Two arm carriages run along a robot's crosswise beam, and each needs a rubber buffer at the end of its travel. This part holds the buffer in the gap between carriage plate and beam.

- Buffer: 16 mm diameter with an M6 stud 8 mm long. Its axis lies 13 mm from the carriage plate's rear face and runs along the travel.
- Carriage plate, 12 mm thick: two M4 through threads, level with the axis, 21 and 31 mm behind the buffer's seat.
- The beam's face is 23 mm from the plate and slides past.
- Guide blocks begin 13 mm below the axis; a switch begins 21.5 mm above it.
- The second carriage needs the part upside down, at the same height.
- Load: the drive can push the buffer with 990 N.
- Oil mist; 1,000 a year.

A small solid block fills this gap best. I mill it from 6061 in two set-ups and powder-coat it: 21 × 38 × 20 mm, with 2 mm corner radii.

At 21 mm it leaves 2 mm to the moving beam face. It reaches 10 mm above and below the buffer's axis, which clears the guide blocks by 3 mm. Being symmetrical about that axis, one block serves both carriages.

The buffer's M6 thread is 10 mm deep, and its drilled end stops about 4 mm short of the nearer screw hole. Two M4 screws enter from the beam side, with 4 mm counterbores so that their heads can't rub.

At 3.7 kN each, the screws hold 2 × 3.7 × 0.15 = 1.1 kN by friction, a little over the drive's 990 N. Powder would creep under the clamping and cost preload, so I mask the face on the plate and the floors of the counterbores; the plate must be bare there too. The push acts 13 mm from the plate and tries to tip the block. That adds about 0.65 kN to the screw nearer the buffer, well below its preload.

CAD program (build123d, mm):

```python
"""Bumper block. Carries a carriage's buffer, whose seat lies at y = 0 and whose axis runs along y at x = -106, z = 0.
The carriage plate's rear face lies at x = -93, and the beam on the side of -x."""

from build123d import *

THREAD = {3: (0.5, 3.4, 5.5, 6.5, 2.5, 2), 4: (0.7, 4.5, 7, 8, 3, 2.5), 5: (0.8, 5.5, 8.5, 9.5, 4, 3), 6: (1, 6.6, 10, 11, 5, 4),
          8: (1.25, 9, 13, 14.5, 6, 5), 10: (1.5, 11, 16, 17.5, 8, 6), 12: (1.75, 13.5, 18, 20, 10, 8)}
GUIDE = {20: dict(w=20, h=17.5, pitch=60, screw=5, sink=8.5, bw=44, bl=77.5, bh=30, gap=4.6, span=36, holes=32, bscrew=5, deep=6),  # HGH20CA
         15: dict(w=15, h=12.5, pitch=60, screw=4, sink=5.3, bw=34, bl=57, bh=24, gap=4.5, span=26, holes=26, bscrew=4, deep=6),  # EG15
         12: dict(w=12, h=8, pitch=50, screw=3, sink=4.5, bw=27, bl=45, bh=13, gap=3, span=20, holes=20, bscrew=3, deep=3.5)}  # MGN12H
CROSS_X = (-162, -117)
CROSS_STOCK = 1  # by so much the beam's face between its rails stands higher than under them
STOP_PIN_AT = (-106, 497)
PLATE_X = (CROSS_X[1] + GUIDE[15]["bh"], CROSS_X[1] + GUIDE[15]["bh"] + 12)
BUMPER_L = 38
BUMPER_SCREWS = (21, 31)
EAST, WEST, NORTH, SOUTH, UP, DOWN = (Vector(w) for w in ((1, 0, 0), (-1, 0, 0), (0, 1, 0), (0, -1, 0), (0, 0, 1), (0, 0, -1)))
CUT = Mode.SUBTRACT


def outline(corners):
    """A sketch through corners (u, v), or (u, v, radius) where the corner is rounded."""
    with BuildSketch() as sketch:
        Polygon(*[c[:2] for c in corners], align=None)
        for u, v, radius in (c for c in corners if len(c) > 2 and c[2]):
            fillet(sketch.vertices().sort_by_distance((u, v, 0))[0], radius)
    return sketch.sketch


def rect(u0, u1, v0, v1, radius=0):
    return [(u0, v0, radius), (u1, v0, radius), (u1, v1, radius), (u0, v1, radius)]


def pad(axis, lo, hi, section, mode=Mode.ADD):
    """Extrudes a section from lo to hi along "x" (drawn in y, z), "y" (in x, z) or "z" (in x, y)."""
    lo, hi = sorted((lo, hi))
    plane = {"x": Plane.YZ.offset(lo), "y": Plane.XZ.offset(-hi), "z": Plane.XY.offset(lo)}[axis]
    extrude(plane * (outline(section) if isinstance(section, list) else section), hi - lo, dir=plane.z_dir, mode=mode)


def turned(profile):
    """A solid of revolution about z from (diameter, z) corners."""
    face = Face(Wire.make_polygon([(d / 2, 0, z) for d, z in profile]))
    return Solid.revolve(face, 360, Axis.Z)


def facing(point, way, across=None):
    """A place whose z axis points along way."""
    return Plane(point, x_dir=across, z_dir=way).location


def sink(spots, way, profile):
    """Cuts a hole of (diameter, depth) steps at each spot."""
    tool = turned([(0, 0), *profile, *([(0, profile[-1][1])] if profile[-1][0] else [])])
    add([tool.moved(facing(spot, way)) for spot in spots], mode=CUT)


def tapped(size, spots, way, depth, through=False):
    """A blind thread is drilled three pitches deeper, and ends in the drill's point."""
    pitch = THREAD[size][0]
    core, floor = round(size - pitch, 1), depth + 3 * pitch
    sink(spots, way, [(size, 0), (size, depth)] + ([] if through else [(core, depth), (core, floor), (0, floor + 0.3 * core)]))


def clearance(size, spots, way, depth, counterbore=0, countersunk=False):
    _, hole, _, wide, _, _ = THREAD[size]
    cone = 2.24 * size + 0.1
    mouth = [(wide, 0), (wide, counterbore), (hole, counterbore)] if counterbore else [(cone, 0), (hole, (cone - hole) / 2)] if countersunk else [(hole, 0)]
    sink(spots, way, [*mouth, (hole, depth)])


CROSS_LAND = CROSS_X[1] + CROSS_STOCK

x0, x1 = CROSS_LAND + 2, PLATE_X[0]
with BuildPart() as part:
    pad("x", x0, x1, rect(-BUMPER_L, 0, -10, 10, 2))
    clearance(4, [(x0, -v, 0) for v in BUMPER_SCREWS], EAST, x1 - x0, 4)
    tapped(6, [(STOP_PIN_AT[0], 0, 0)], SOUTH, 10)

result = part.part
```
